A sprayer's thumb lever needs a catch that keeps it pressed, worked by the same thumb. The catch slides on the lever's ramp toward the pump and goes under a fixed lip.

The datum is a point on the ramp's surface; x runs along the ramp away from the pump.
- Lever: a slot 10 mm wide from x −2.6 to 12, between rails 2.2 mm thick and 9.5 mm deep. Each rail has notches 1 mm deep, centred 8.3 mm down at x 8.5 and 0.9. Ahead of x −2.3 the ramp has a groove 3 mm deep and 10.4 mm wide.
- Lip, lever pressed: edge at x −5.3, underside 7.5 mm above the ramp, 1.6 mm thick, 9 mm wide.
- Lip, lever released: edge at x −2.8, underside at ramp level, or 1.6 mm below it when the lever is lifted through its play. The catch must not engage then.

The lip pushes back with 10 N. It should click at both ends and fit without tools. 500,000 a year.

The catch is a single PP injection moulding, hollow from below: a block 17.4 mm long, 13.6 wide and 10 high, with its own springs.

Two legs, 7 mm long in the slot, leave 14.6 − 7 = 7.6 mm of travel. That carries a 6.6 mm high toe about 2 mm under the lip, while the taller block behind stays clear of the lip's edge.

The legs are 0.8 mm thick, so that they bend easily. Barbs reach 1.9 mm out and hook under the rails. Snapping in bends the legs 1.8 mm once: 1.5 × 0.8 × 1.8/9.7² = 2.3% strain, which PP accepts. A 1 mm pip on each leg drops into the notches at either end, so the legs are bent only on the way between. The click's force is to be tested.

Under the toe hangs a chin, 2.6 mm deep. With the lever lifted through its play, the lip lies below the toe's sole; the chin still meets it and blocks the slide. It runs in the ramp's groove when the catch is used properly.

The model, in CadQuery:

```python
"""Lock slider."""

import cadquery as cq

DRAFT = 0.6
PLAY = 0.2
SLIDER_L, SLIDER_H, SLIDER_W, TOE_L, TOE_H = 17.4, 10, 13.6, 3, 6.6
RAIL_T = 9.5
SLOT_W = 10
SLIDER_WALL = 1.8
LEG_AT, LEG_L, LEG_T, LEG_Y, LEG_DROP, BARB = 5, 7, 0.8, (SLOT_W - PLAY) / 2, 12, 1.9  # the barbs still hook the rails by 0.6 while the pips bend the legs in
PIP_DROP, PIP_R, PIP_H = 8.3, 1.9, 1  # a pip on each leg clicks 0.8 deep into a notch at either end of the travel, about 5 N
LIP_W = 9
CHIN_H = 2.6  # under the toe: it meets the lip while the lever is up


def slider_hollow():
    hollow = cq.Workplane("XY")  # under the toe and the block, and between the legs
    for start, top in ((SLIDER_WALL, TOE_H), (TOE_L + SLIDER_WALL, SLIDER_H)):
        hollow = hollow.union(
            cq.Workplane("XY", origin=(start, 0, -LEG_DROP))
            .rect(SLIDER_L - SLIDER_WALL - start, 2 * (LEG_Y - LEG_T), centered=(False, True))
            .extrude(LEG_DROP + top - SLIDER_WALL, taper=DRAFT)
        )
    return hollow


catch = -RAIL_T - PLAY
heel = TOE_L - 0.5 * TOE_H / (SLIDER_H - TOE_H)  # where the block's sloping front would reach the bottom
outline = (
    cq.Sketch()
    .polygon([(heel, 0), (SLIDER_L, 0), (SLIDER_L - 0.4, SLIDER_H), (TOE_L + 0.5, SLIDER_H), (heel, 0)])
    .vertices(">Y")
    .fillet(0.6)
)
block = cq.Workplane("XZ").placeSketch(outline).extrude(SLIDER_W / 2, both=True, taper=DRAFT)
toe = (
    cq.Workplane("XZ")
    .rect(SLIDER_L / 2, TOE_H, centered=False)
    .extrude(SLIDER_W / 2, both=True, taper=DRAFT)
)
chin = (
    cq.Workplane("XZ")
    .moveTo(0, -CHIN_H)
    .rect(SLIDER_WALL, CHIN_H + 1, centered=False)
    .extrude(LIP_W / 2, both=True, taper=DRAFT)
)
legs = (  # snap legs, which are bent only between the notches
    cq.Workplane("YZ", origin=(LEG_AT, 0, 0))
    .polyline([(0, -LEG_DROP), (LEG_Y - 0.2, -LEG_DROP), (LEG_Y + BARB, catch - 0.4), (LEG_Y + BARB, catch), (LEG_Y, catch), (LEG_Y, 1), (0, 1)])
    .mirrorY()
    .extrude(LEG_L)
)
slider = block.union(toe).union(chin).union(legs)
for side in (-1, 1):
    pip = cq.Solid.makeCone(
        PIP_R, 0.25, PIP_H,
        pnt=cq.Vector(LEG_AT + LEG_L / 2, side * LEG_Y, -PIP_DROP),
        dir=cq.Vector(0, side, 0),
    )
    slider = slider.union(cq.Workplane(obj=pip))

result = slider.cut(slider_hollow())
```
